- The playing surface of a four-string instrument with a 380 mm scale and 16 frets in equal temperament.
- Datum: the nut's face, on the flat top of the neck.
- The neck below is 36 mm wide at the nut and 43.2 mm at 190 mm, where the body begins, level with the neck. The sound hole starts at 258 mm.
- The strings' undersides run from 5.7 mm high at the nut to 8.8 mm at 382 mm. The outer strings are 28.2 mm apart at the nut and 40.8 mm at 382 mm.
- Fret wire: crown 1.7 wide and 0.8 high; tang 0.55 wide and 1.4 deep, 0.8 over its barbs.
- Four marker dots, 4 mm across and 1 mm thick, at frets 5, 7, 10 and 12.
- Fingers and sweat wear it daily.
- Yearly need: 10,000.

String height settles the thickness. With the strings at 5.7 mm and crowns of 0.8 mm, a 4.5 mm board leaves 0.4 mm over the crowns at the nut and 1.94 mm at fret 12.

Rosewood is hard and oily enough to stand bare under fingers. The board is routed to the neck's taper, 36 mm at the nut, and carries it on to 45 mm at its end. That leaves about 4 mm of wood outside the outer strings.

Fret 16 falls at 229.2 mm. The board ends at 238 mm, 20 mm short of the sound hole.

The slots are sawn straight across, 0.6 mm wide: the tang slides in and its 0.8 mm barbs bite 0.1 mm into each wall. They are 1.8 mm deep, which leaves 0.4 mm below the tang for glue. The dots sit midway between frets in flat pockets, 4.1 mm across and 1 mm deep.

The part in CadQuery (millimetres):

```python
"""Fretboard. x = 0 is at fret 12, where the body begins; the nut's face is at x = 190,
and the board runs from there toward -x. z = 0 is the flat top of the neck."""

import cadquery as cq

SCALE, FRETS = 380, 16
BOARD_END, BOARD_END_W, BOARD_T = -48, 45, 4.5
NUT_X = SCALE / 2
NUT_W = 36
KERF_W = 0.6
KERF_H = 1.8
DOT_FRETS, DOT_D, DOT_T = (5, 7, 10, 12), 4, 1


def fret_x(n):
    return NUT_X - SCALE * (1 - 2 ** (-n / 12))


DOTS_X = [(fret_x(n) + fret_x(n - 1)) / 2 for n in DOT_FRETS]

board = (
    cq.Workplane("XY")
    .polyline([
        (BOARD_END, -BOARD_END_W / 2),
        (NUT_X, -NUT_W / 2),
        (NUT_X, NUT_W / 2),
        (BOARD_END, BOARD_END_W / 2),
    ])
    .close()
    .extrude(BOARD_T)
    .copyWorkplane(cq.Workplane("XY", origin=(0, 0, BOARD_T)))
    .pushPoints([(fret_x(n), 0) for n in range(1, FRETS + 1)])
    .rect(KERF_W, BOARD_END_W)
    .cutBlind(-KERF_H)
    .copyWorkplane(cq.Workplane("XY", origin=(0, 0, BOARD_T)))
    .pushPoints([(x, 0) for x in DOTS_X])
    .hole(DOT_D + 0.1, DOT_T)
)

result = board
```
